A servo motor's rotor core is 48 mm long and carries six magnet poles in two rows, front and rear. We need 1,920,000 sheets a year for it, of a single shape.

Interfaces, from the shaft axis in mm:
- Shaft seat 17.05 across, with a keyway 4 wide whose floor is 7.1 out. The core is pressed on.
- Magnets: flat-backed, 13.5 wide, 3 thick in the middle, their outer faces on a 36 mm circle. They are glued on and then bound with tape at that diameter.
- To cut cogging, the rear row must stand 10 degrees round from the front row.

Duty: 4.5 Nm at peak, at speeds up to 6000 rpm, with frequent reversals, so inertia counts. The magnets must sit true to the shaft, since the air gap is only 0.45.

One sheet has to give two magnet positions. I turn the six poles 5 degrees from the driving tab. Sheets laid face up put the magnets at +5 degrees, sheets laid face down at -5, and the rows stand 10 degrees apart.

The sheet is stamped from 0.5 mm M400-50A, 96 to a core. A compound die cuts bore, tab and outline in one stroke, so they run true to each other.

The magnets' backs lie 18 - 3 = 15 mm from the axis, so that is where the flats are. Each is 13.7 mm wide between nibs 0.7 mm high, which place the magnet with 0.1 mm of play a side.

The bore is 17.03 mm, a press of 0.02. The tab is 3.9 mm wide and ends 7.3 mm from the axis, 0.2 clear of the keyway's floor. At 4.5 Nm the tabs carry about 570 N together.

Six 3 mm holes save inertia. They lie under the poles' middles, where the flux is least.

CAD program (FreeCAD, mm):

```python
"""Rotor lamination. The rear half of the core is stacked face down, which staggers its magnets the other way."""

import FreeCAD as App
import Part
from FreeCAD import Vector
from math import cos, radians, sin

SHEET = 0.5
POLES = 6
CORE_FLATS = 30
MAGNET_W = 13.5
MAGNET_PLAY = 0.1
NIB_H = 0.7
STAGGER = 5  # of each magnet row from the keyway: the rows stand half a cogging period apart, which leaves 0.04 N m of it
POLE_ANGLES = [STAGGER + k * 360 / POLES for k in range(POLES)]
CORE_HOLE_R = 11.7
CORE_HOLE_D = 3
PLATE_BORE, PLATE_PRESS, CORE_PRESS = 17, 0.05, 0.02  # the shaft seat also takes the rotor's aluminium balance plates, bored 17; their press of 0.05 is still tight at 130 C
CORE_SEAT_D = PLATE_BORE + PLATE_PRESS
CORE_BORE = CORE_SEAT_D - CORE_PRESS
TAB_W = 3.9
TAB_TIP = 7.3


def polar(r, angle):
    return r * cos(radians(angle)), r * sin(radians(angle))


def turned(point, angle):
    c, s = polar(1, angle)
    return point[0] * c - point[1] * s, point[0] * s + point[1] * c


def circle_of(r, angles):
    return [polar(r, a) for a in angles]


def rotor_outline():
    """Six flats for the magnets, with a nib between each two."""
    u, w = CORE_FLATS / 2, MAGNET_W / 2 + MAGNET_PLAY
    return [turned(p, a) for a in POLE_ANGLES for p in ((u + NIB_H, -w), (u, -w), (u, w), (u + NIB_H, w))]


points = [Vector(x, y, 0) for x, y in rotor_outline()]
sheet = Part.Face(Part.makePolygon(points + points[:1])).extrude(Vector(0, 0, SHEET))
sheet = sheet.cut(Part.makeCylinder(CORE_BORE / 2, SHEET))
sheet = sheet.fuse(Part.makeBox(2, TAB_W, SHEET, Vector(TAB_TIP, -TAB_W / 2, 0))).removeSplitter()
for x, y in circle_of(CORE_HOLE_R, POLE_ANGLES):  # under each pole's middle, where the flux is least
    sheet = sheet.cut(Part.makeCylinder(CORE_HOLE_D / 2, SHEET, Vector(x, y, 0)))

result = sheet
Part.show(result)
```
